- Four of these fasteners hold a circuit breaker together: a stack of four moulded thermoset boxes, 50.8 mm thick.
- Each passes through the whole stack in a 3.3 mm hole that tapers to no less than 3.15 mm.
- Both outer faces have counterbores, 6.2 mm across at the mouth and 6.0 mm at the floor, 1.9 mm deep. Both ends must stay below the faces, since breakers stand side by side.
- The stack must stay shut when a pole interrupts 10 kA. The gas pressure is not yet known and will be tested.
- The boxes are brittle. Closing the joint must neither crack a counterbore floor nor wedge the shank in its hole.
- It is used indoors in a closed panel and never reopened.
- 1,200,000 are needed a year.

The joint is closed once and must not spread inside a long, narrow hole. A solid rivet would need a heavy blow, which swells the shank and loads the brittle floor. I therefore use a semi-tubular rivet, cold headed in soft C10C steel and zinc plated.

The shank is 3 mm, which leaves at least 0.15 mm on the diameter. The clamped length is 50.8 − 2 × 1.9 = 47 mm. The head is 4.8 mm across and 1 mm high, so it lies 0.9 mm below the face.

A 1.9 mm bore lets the other end roll outward under a light force. Its edge grows from 3 to 4.8 mm across, a stretch of 60 %, so it opens into a star with six slits. The rolled end is 1.1 mm high and lies 0.8 mm deep.

The bore runs 1 mm into the clamped length, so the tube is the weakest section: π × (1.5² − 0.95²) = 4.2 mm². At 200 MPa it holds about 850 N. The short-circuit test must show that four are enough.

The part in CadQuery (millimetres):

```python
"""Rivet. As set, with its hollow end rolled over in a star; with a tail, as headed."""

import cadquery as cq

PITCH = 12.7
RIVET_D = 3
RIVET_BORE = 1.9
SINK = 1.9
GRIP = 4 * PITCH - 2 * SINK


def rivet_section(tail):
    r, bore = RIVET_D / 2, RIVET_BORE / 2
    section = (
        cq.Workplane("XZ")
        .moveTo(0, 1)
        .lineTo(2.4 - 0.7, 1)
        .tangentArcPoint((0.7, -0.7))
        .lineTo(2.4, 0)
        .lineTo(r, 0)
    )
    if tail:
        section = section.lineTo(r, -GRIP - tail).lineTo(bore, -GRIP - tail)
    else:
        section = (
            section.lineTo(r, -GRIP)
            .lineTo(2.4, -GRIP)
            .lineTo(2.4, -GRIP - 1.1 + 0.6)
            .tangentArcPoint((-0.6, -0.6))
            .lineTo(bore + 0.6, -GRIP - 1.1)
            .tangentArcPoint((-0.6, 0.6))
        )
    return section.lineTo(bore, -GRIP + 1).lineTo(0, -GRIP + 1.4).close()


tail = 0

rivet = rivet_section(tail).revolve(360, (0, 0, 0), (0, 1, 0))
if not tail:
    slots = (
        cq.Workplane("XY", origin=(0, 0, -GRIP - 1))
        .polarArray(2.2, 0, 360, 6)
        .box(1.2, 0.35, 2)
    )
    rivet = rivet.cut(slots)

result = rivet
```
